Behind the spinning roller of a robot vacuum, a flexible strip has to close the gap between suction mouth and hard floor, so that grit thrown back stays in the air stream. Taking the mouth's rear edge, at floor level, as zero (x forward, z up), the guard's plate lies behind that edge from z 3 to 5.5 mm and turns up at 45° from 4.7 mm back; the mouth is 206 mm long, and the roller, 55 mm across and 204 mm long, turns about x 22, z 26. The strip rubs along the floor for six hours a day, passes over door sills, and is needed 3,000 times a year.

The section is the same from end to end, so the lip is an extruded TPU profile, sawn to 204 mm: 1 mm short of the mouth at each end. TPU bends over a sill, springs back and wears slowly.

The profile is an L. Its flange lies on top of the guard's plate, to which it is glued, reaches 4.5 mm back and is 1.2 mm thick. It ends 0.2 mm short of the slope. The blade hangs down the mouth's edge from there to the floor. It is 1.2 mm thick beside the plate and thins to 0.6 mm over the last 3 mm, so that the bending happens at the tip.

The roller limits the flange. Its front upper corner lies √(20.8² + 19.3²) = 28.4 mm from the roller's axis, which leaves 0.9 mm to the 27.5 mm radius. A thicker flange would soon touch.

CAD program (build123d, mm):

```python
"""Floor lip. x points forward, y up from the floor, and z runs along the strip from its middle; the mouth's rear edge is at x = -154."""

from build123d import *

WALL = 2.5
ROLLER_AT = (-132, 26)
ROLLER_HALF = 102
MOUTH = 44
SOLE_Z = 3
FLOOR_LIP = (4.5, 1.2)


def floor_lip_section():
    """A flange on the guard, and a blade that reaches the floor behind the roller."""
    (width, thick), edge, top = FLOOR_LIP, ROLLER_AT[0] - MOUTH / 2, SOLE_Z + WALL
    return [(edge - width, top), (edge, top), (edge, 0), (edge + thick / 2, 0), (edge + thick, SOLE_Z), (edge + thick, top + thick), (edge - width, top + thick)]


with BuildPart() as lip:
    with BuildSketch():
        Polygon(*floor_lip_section(), align=None)
    extrude(amount=ROLLER_HALF, both=True)

result = lip.part
```
